A steel plate, 4 mm thick, reaches over the end of a sliding bar in a pallet lifter and stops it from rising. Something must hold that plate at the right height above the floor.

Taking the floor's top as zero height, and the line of the floor's two M5 threads as zero sideways:

- The threads are 24 mm apart, along the bar. M5 × 45 screws come down through the plate.
- The bar's top is 35 mm high. It needs some headroom, but at most 0.2 mm.
- The bar's inner face is 20.5 mm outward; passing roller studs come to 10.5 mm.
- A moving yoke comes within 9.5 mm of the front thread, measured along the bar, in an overrun.
- The bar pulls up with 180 N, about 25 mm outward and 19 mm ahead of the front thread.

Two per lifter make 600 a year. Dry halls.

Only the height is critical: it sets the gap over the bar. The post is 35.15 mm high, and I hold that to ±0.05 mm, measured after anodising. The headroom is then 0.1 to 0.2 mm. A post of 35.2 mm would stand on the limit itself, with nothing left for facing or anodising. I use a block of aluminium bar, sawn and then faced at both ends. A plastic post would creep under the screws and lose that height.

In plan it measures 25 × 40 mm. The threads lie 4.5 mm off its middle, so it extends 8 mm towards the bar, 2.5 mm clear of the studs, and 17 mm the other way. The bar's pull tips the plate and post back over that far edge, and the longer heel lowers the force in the screws.

Along the bar, the post ends 8 mm ahead of the front thread and leaves 1.5 mm to the yoke.

Two plain 5.5 mm holes run right through. The screws clamp plate, post and floor together, so the post needs no threads. Anodising finishes it.

The model, in build123d:

```python
"""Hold-down post. Its height sets the slide bar's headroom.

Z = 0 is the floor's top. X = 0 is the block's middle: the line of threads lies at X = 4.5, and the bar beyond it, toward +X.
BAR_Z is the height of the bar's underside above the floor's underside."""

from build123d import *

CLEAR = {3: 3.4, 4: 4.5, 5: 5.5, 6: 6.6, 8: 9.0}
LEAD_IN = 0.5
FLOOR_T = 6
BAR_Z = 11
BAR_H = 30
KEEPER_HEADROOM = 0.15  # the post's height is held to +-0.05 after anodising, which keeps this within 0.1 to 0.2
KEEPER_LIP = BAR_Z + BAR_H + KEEPER_HEADROOM - FLOOR_T
POST_W = 25
POST_L = 40
POST_SCREWS = [(4.5, y) for y in (-12, 12)]

with BuildPart() as part:
    with BuildSketch():
        Rectangle(POST_W, POST_L)
    extrude(amount=KEEPER_LIP)
    with Locations(*[(x, y, KEEPER_LIP) for x, y in POST_SCREWS]):
        CounterSinkHole(CLEAR[5] / 2, CLEAR[5] / 2 + LEAD_IN, KEEPER_LIP, 90)

result = part.part
```
